- The face on which a robot's tools are mounted, to ISO 9409-1-50-4-M6: 63 mm spigot and 31.5 mm bore, both 6.5 mm deep, four M6 on 50 mm, one 6 mm dowel hole.
- Datum: that tool face, z = 0, with the arm toward -z.
- The arm's end is a tube, 96 mm outside and 72 mm bore, ending at z = -10 mm. It has four M4 threads on 83 mm, the first at 15 degrees from +x toward +y, and a 3 mm dowel on the same circle at 45 degrees.
- A round circuit board, 54 mm across, hangs behind the flange on three 3 mm spacers, on a 45 mm circle, the first at 30 degrees. It must come out together with the flange.
- The joint to the tube is closed with sealant and has to be opened for service.
- Load: 100 N, acting up to 130 mm in front of the tool face, and up to 54 N m about the axis.
- IP54. 600 a year.

The standard fixes the front, and the tube fixes the rim. What remains is how to join them in the 10 mm between the tool face and the tube's end. I turn it from 6061-T6 bar, drill it from both sides and anodise it.

A 4 mm spigot enters the tube and centres the flange. The rim over the tube's end is 3.5 mm thick, because the standard spigot needs 6.5 mm of free height in front of it. Cap screw heads there could foul a wide tool that reaches down over the spigot, so the M4 screws are countersunk. The dowel keeps the tool's angle after a service.

Behind the 31.5 mm bore 7.5 mm of metal remains, so the face is closed to dust. The M6 threads are 9 mm deep and blind. The board's M3 threads come from the back, at angles that miss them.

Sealant holds such a joint fast. Seven M3 holes in the rim take jacking screws, which push the flange off squarely.

CAD program (CadQuery, mm):

```python
"""Tool flange. ISO 9409-1-50-4-M6. Here the tool face lies at z = 78, with the arm toward -z."""

import math
import cadquery as cq

WRIST_LENGTH = 180  # wrist centre to tool flange
SLIP = 0.03  # pilots and spigots
LEAD = 0.5  # lead-in chamfers
PITCHES = {2: 0.4, 2.5: 0.45, 3: 0.5, 4: 0.7, 5: 0.8, 6: 1.0, 8: 1.25}
CLEARANCE = {2: 2.4, 3: 3.4, 4: 4.5, 5: 5.5, 6: 6.6, 8: 9}
THREAD_DEPTH = {2: 6, 3: 7, 4: 10, 5: 12, 6: 9}  # of blind threads
SUNK_HEADS, SUNK_BELOW = {3: (6.72, 2), 4: (8.96, 2.5)}, 0.1  # ISO 10642: head, key
FLANGE = 4  # of the motor housing
DOWEL = 3
DOWEL_DEPTH = 7

WRIST_ROLL = 98
FLANGE_FACE = WRIST_LENGTH - WRIST_ROLL - FLANGE
BAND_D = 96
BAND_TO = 68
BAND_BORE = 72
FLANGE_SCREW_CIRCLE = 83
FLANGE_SCREWS = 4
FLANGE_PILOT = 4
FLANGE_DOWEL_ANGLE = 45
FLANGE_SCREW_ANGLE = 15
ISO_CIRCLE, ISO_BORE, ISO_SPIGOT, ISO_HEIGHT, ISO_DOWEL = 50, 31.5, 63, 6.5, 6  # ISO 9409-1-50-4-M6
ISO_ANGLE, ISO_DOWEL_ANGLE = 45, 180
TOOL_BOARD_CIRCLE = 45
TOOL_BOARD_ANGLE = 30

FLANGE_PLATE = FLANGE_FACE - ISO_HEIGHT
FLANGE_BACK = BAND_TO - FLANGE_PILOT
PLATE_DEPTH = FLANGE_PLATE - BAND_TO


def level(z):
    return cq.Workplane("XY", origin=(0, 0, z))


jack_angles = [math.radians(FLANGE_SCREW_ANGLE + k * 360 / (3 * FLANGE_SCREWS)) for k in range(3 * FLANGE_SCREWS) if k % 3][1:]
FLANGE_JACKS = [(FLANGE_SCREW_CIRCLE / 2 * math.cos(a), FLANGE_SCREW_CIRCLE / 2 * math.sin(a)) for a in jack_angles]

pilot = level(FLANGE_BACK).circle((BAND_BORE - SLIP) / 2).extrude(FLANGE_PILOT).faces("<Z").edges().chamfer(LEAD)
band = level(BAND_TO).circle(BAND_D / 2).extrude(PLATE_DEPTH).edges("%CIRCLE").chamfer(LEAD)
spigot = (
    level(FLANGE_PLATE)
    .circle((ISO_SPIGOT - SLIP) / 2)
    .circle(ISO_BORE / 2)
    .extrude(ISO_HEIGHT)
    .faces(">Z")
    .edges()
    .chamfer(LEAD)
)
flange = band.union(pilot).union(spigot)

# Tool face: blind threads, with the tap drill three pitches deeper, and the dowel
flange = (
    flange.copyWorkplane(level(FLANGE_FACE))
    .polarArray(ISO_CIRCLE / 2, ISO_ANGLE, 360, 4)
    .hole(6 - PITCHES[6], THREAD_DEPTH[6] + 3 * PITCHES[6])
    .copyWorkplane(level(FLANGE_FACE))
    .polarArray(ISO_CIRCLE / 2, ISO_ANGLE, 360, 4)
    .hole(6, THREAD_DEPTH[6])
    .copyWorkplane(level(FLANGE_FACE))
    .polarArray(ISO_CIRCLE / 2, ISO_DOWEL_ANGLE, 360, 1)
    .hole(ISO_DOWEL, DOWEL_DEPTH)
)

# Countersunk screws, with their heads just below the plate
flange = (
    flange.copyWorkplane(level(FLANGE_PLATE))
    .polarArray(FLANGE_SCREW_CIRCLE / 2, FLANGE_SCREW_ANGLE, 360, FLANGE_SCREWS)
    .hole(SUNK_HEADS[4][0], SUNK_BELOW)
    .copyWorkplane(level(FLANGE_PLATE - SUNK_BELOW))
    .polarArray(FLANGE_SCREW_CIRCLE / 2, FLANGE_SCREW_ANGLE, 360, FLANGE_SCREWS)
    .cskHole(CLEARANCE[4], SUNK_HEADS[4][0], 90, PLATE_DEPTH)
)

# Jack screws and dowel
flange = (
    flange.copyWorkplane(level(FLANGE_PLATE))
    .pushPoints(FLANGE_JACKS)
    .hole(3, PLATE_DEPTH)
    .copyWorkplane(level(FLANGE_PLATE))
    .polarArray(FLANGE_SCREW_CIRCLE / 2, FLANGE_DOWEL_ANGLE, 360, 1)
    .hole(DOWEL + SLIP, PLATE_DEPTH)
)

# Threads for the tool board, from the back
flange = (
    flange.copyWorkplane(level(FLANGE_BACK))
    .polarArray(TOOL_BOARD_CIRCLE / 2, TOOL_BOARD_ANGLE, 360, 3)
    .circle((3 - PITCHES[3]) / 2)
    .extrude(THREAD_DEPTH[3] + 3 * PITCHES[3], combine="cut")
    .copyWorkplane(level(FLANGE_BACK))
    .polarArray(TOOL_BOARD_CIRCLE / 2, TOOL_BOARD_ANGLE, 360, 3)
    .circle(3 / 2)
    .extrude(THREAD_DEPTH[3], combine="cut")
)

result = flange
```
